When a spraying drone is folded for the trailer, two of its arms lie along each side of the body, and this part must hold both while letting them be pushed in and pulled out by hand. The body's wall leans outward by 1° as it rises. Measured square out from it and up along it from its lower edge, the 40 mm tubes cross at 71.6 and 5.1 mm, and at 68.0 and 77.2 mm; the lower one slopes 6.4° along the body, and both run in toward it by under 2°. The 3 mm wall has holes for M4 screws 10 and 42 mm up, each arm weighs about 2 kg, and 4,000 are needed a year, the same for left and right, for use outdoors on rough tracks. The clip grips the lower tube 150 mm from its hinge pin and the upper one 259 mm; each arm's weight acts about 0.7 m from that pin, and the hinge's friction brakes it with about 3.5 N m.

Both tubes must snap in by hand, so the part has to be springy where it grips and stiff where it reaches out. One moulding in hard TPU, 64 Shore D, does both without a separate spring.

Each tube lies in a ring with a 40.3 mm bore, 6.9 mm thick in the middle of its width; the lower ring thins to 5.6 mm at its ends. Its mouth is 35 mm wide, so the jaws open by 5 mm to let the tube pass, and they flare outside to lead it in.

The jaws alone do not hold the arms on a rough track. With TPU of about 300 MPa and a friction of 0.3, they let the lower tube go at about 25 N and the upper one at under 20 N. A sideways jolt of 1 g pulls with (2 × 9.81 × 0.7 − 3.5) / 0.15 = 68 N on the lower ring, and with 40 N on the upper. So two bought 25 mm webbing straps with buckles, each 1.2 m long, go with every machine, and are buckled before the trailer moves: one ties the two lower arms to each other, the other the two upper ones. They lie round the tubes about 0.7 m from the hinge pins, where the weight acts, and pass outside the folded nose and tail arms. There the same jolt pulls with only (2 × 9.81 × 0.7 − 3.5) / 0.7 = 15 N on a strap, which presses the opposite arm into its ring. The program below builds only the clip.

The tubes lie askew, so the lower bore widens by 7° and the upper by 2°, toward both ends. That also makes the piece fit either side of the body from one mould.

A frame of 5 mm webs joins the rings to a 6 mm foot, and is open in the middle to save material and cooling time. The lower ring stands in front of one screw and the outer web in front of the other, so 9 mm passages let a driver reach both. The clip is 20 mm wide.

CAD program (FreeCAD, mm):

```python
"""Arm clip. Of hard TPU, 64 Shore D: the jaws spring over the tubes, and two webbing straps hold the arms on the road. Its foot lies on x = 0."""

import math
import FreeCAD as App
import Part
from FreeCAD import Vector

DRAFT = 1
CLEAR = {3: 3.4, 4: 4.5, 5: 5.3, 6: 6.2}
TUBE_D = 40
SIDE_X, SIDE_Y, SWEEP = 1005, 565, 22.5
HIGH_Z, LOW_Z = 691, 641
SIDE_REACH = 831
DIP = 7  # the low arms sink as they fold, to pass under the high ones
PIVOT, FOLD = (-34, 32), 114
FLOOR = 615
RAIL_X = 174
CLIP_Y, CLIP_W, CLIP_RING, CLIP_MOUTH, CLIP_JAW = -55, 20, 7, 35, 15
CLIP_FOOT, CLIP_WEB, CLIP_SCREWS, DRIVER_WAY = 6, 5, (10, 42), 9
X, Y, Z = Vector(1, 0, 0), Vector(0, 1, 0), Vector(0, 0, 1)


def lean(height, angle):
    return abs(height) * math.tan(math.radians(angle))


def pos(x, y, z=0):
    return App.Placement(Vector(x, y, z), App.Rotation())


def rot(axis, angle):
    return App.Placement(Vector(), App.Rotation(axis, angle))


ARMS = [  # motor, heading, reach, roll
    ((SIDE_X, -SIDE_Y, LOW_Z), -SWEEP, SIDE_REACH, -DIP),  # front right
    ((SIDE_X, SIDE_Y, HIGH_Z), SWEEP, SIDE_REACH, 180),  # rear right
]


def hinge_at(motor, heading, reach, roll):
    return pos(*motor) * rot(Z, heading) * pos(-reach, 0) * rot(X, roll)


def folded_tube(arm):
    """Where a folded tube crosses the plane of the arm clips."""
    folded = hinge_at(*arm) * pos(*PIVOT) * rot(Z, FOLD) * pos(-PIVOT[0], -PIVOT[1])
    along = folded.Rotation.multVec(X)
    return folded.Base + along * ((CLIP_Y - folded.Base.y) / along.y)


ARM_CLIP = pos(RAIL_X, CLIP_Y, FLOOR) * rot(Y, DRAFT) * rot(X, 90)
CLIP_RINGS = [ARM_CLIP.inverse().multVec(folded_tube(arm)) for arm in ARMS]


def pad(outline, z0, z1):
    """An outline at z0, extruded to z1."""
    points = [Vector(p[0], p[1], z0) for p in outline]
    return Part.Face(Part.makePolygon(points + points[:1])).extrude(Vector(0, 0, z1 - z0))


def grown(outline, by):
    """The outline, given counterclockwise, with every side moved outward."""
    corners = [Vector(*corner) for corner in outline]
    normals = [(b - a).normalize().cross(Z) for a, b in zip(corners, corners[1:] + corners[:1])]
    return [corner + (m + n) * (by / (1 + m.dot(n))) for corner, m, n in zip(corners, normals[-1:] + normals, normals)]


def clip_bed(part, centre, flare):
    """Cut the room for a tube, with its mouth toward +x; it widens to both sides, for a tube that lies askew."""
    x, y = centre
    mouth = [(x + u, y + side * v) for side in (1, -1) for u, v in ((5, CLIP_MOUTH / 2), (11, CLIP_MOUTH / 2), (CLIP_JAW, CLIP_MOUTH / 2 + 2), (CLIP_JAW, 30), (30, 30))[::side]]
    r = (TUBE_D + 0.3) / 2
    wide = r + lean(half, flare)
    part = part.cut(Part.makeCone(r, wide, half, Vector(x, y, 0)))
    part = part.cut(Part.makeCone(wide, r, half, Vector(x, y, -half)))
    return part.cut(pad(mouth, -half, half))


half, ring = CLIP_W / 2, TUBE_D / 2 + CLIP_RING
low, high = [(p.x, p.y) for p in CLIP_RINGS]
frame = [(0, 0), (low[0], 0), (high[0], high[1] - 14), (high[0] - 21, high[1] - 14), (high[0] - 32, CLIP_SCREWS[1] + 10), (0, CLIP_SCREWS[1] + 10)]

part = pad(frame, -half, half).cut(pad(grown(frame, -CLIP_WEB), -half, half))
foot = Part.makeBox(CLIP_FOOT, frame[-1][1], CLIP_W, Vector(0, 0, -half))
rings = [Part.makeCylinder(ring, CLIP_W, Vector(x, y, -half)) for x, y in (low, high)]
part = part.multiFuse([foot] + rings).removeSplitter()

part = clip_bed(part, low, DIP)
part = clip_bed(part, high, 2)
for y in CLIP_SCREWS:
    part = part.cut(Part.makeCylinder(CLEAR[4] / 2, CLIP_FOOT, Vector(0, y, 0), X))
    part = part.cut(Part.makeCylinder(DRIVER_WAY / 2, low[0] + 1 - CLIP_FOOT, Vector(CLIP_FOOT, y, 0), X))

result = part
Part.show(result)
```
